A return roller carries the upper run of a robot's track belt. The belt's guide horns, 20 mm wide and 11 high, run in a groove between two rims. This part is the outer rim, and it must come off so that the belt can slide on sideways. Distances are from the belt's middle plane, outward.
- Roller body: end face at 11 mm, a 28 mm bore, and three M4 threads on a 37 mm circle.
- In that bore, a ball bearing 28 mm across ends at 8 mm. It is a light press fit, and nothing else holds its outer ring on this side. An M8 button-head screw, 14 mm across, holds the inner ring.
- The inner rim is 76 mm across; the belt's edge is at 35 mm.
- Load: up to 1 kN on the roller, shared by both rims.
- Mud and water.
- 240 a year.

The disc is turned from 6061-T6 bar to 76 mm, to match the inner rim. It starts at 11 mm, which leaves 1 mm beside a horn, and ends at 31, inside the belt's edge. Both edges of the rim are chamfered by 2 mm, so they do not cut the rubber.

A spigot fits the 28 mm bore and centres the disc, so the three M4 screws only clamp. The spigot reaches to 8.1 mm and so keeps the bearing's outer ring in, with 0.1 mm to spare. It is bored to 22 mm to clear the head of the M8 screw. A 15 mm hole through the web lets that screw be reached, or taken out, with the disc in place.

The web is 13 mm thick beyond the screw head, so half a kilonewton on the rim is a light load. Anodising protects it in mud.

CAD program (CadQuery, mm):

```python
"""Roller disc."""

import cadquery as cq

SLIP = 0.04
LEAD_IN = 0.5
CLEAR = {3: 3.4, 4: 4.5, 5: 5.5, 6: 6.6, 8: 9, 10: 11}
WHEEL_R = 38
WHEEL_GAP = 11
WHEEL_FACE = 31
WHEEL_DISH = 27
ROLLER_PCD = 37


def wheel_rim():
    return [
        (WHEEL_R - 2, WHEEL_GAP),
        (WHEEL_R, WHEEL_GAP + 2),
        (WHEEL_R, WHEEL_FACE - 2),
        (WHEEL_R - 2, WHEEL_FACE),
        (62 / 2, WHEEL_FACE),
        (54 / 2, WHEEL_DISH),
    ]


def make_roller_disc():
    spigot_r = (28 - SLIP) / 2
    profile = [
        (22 / 2, 8.1),
        (spigot_r - LEAD_IN, 8.1),
        (spigot_r, 8.1 + LEAD_IN),
        (spigot_r, WHEEL_GAP),
        *wheel_rim(),
        (15 / 2, WHEEL_DISH),
        (15 / 2, 14),
        (22 / 2, 14),
    ]
    disc = cq.Workplane("XZ").polyline(profile).close().revolve(360, (0, 0, 0), (0, 1, 0))
    holes = (
        cq.Workplane("XY", origin=(0, 0, WHEEL_GAP))
        .polarArray(ROLLER_PCD / 2, 60, 360, 3)
        .circle(CLEAR[4] / 2)
        .extrude(WHEEL_DISH - WHEEL_GAP)
    )
    return disc.cut(holes)


result = make_roller_disc()
```
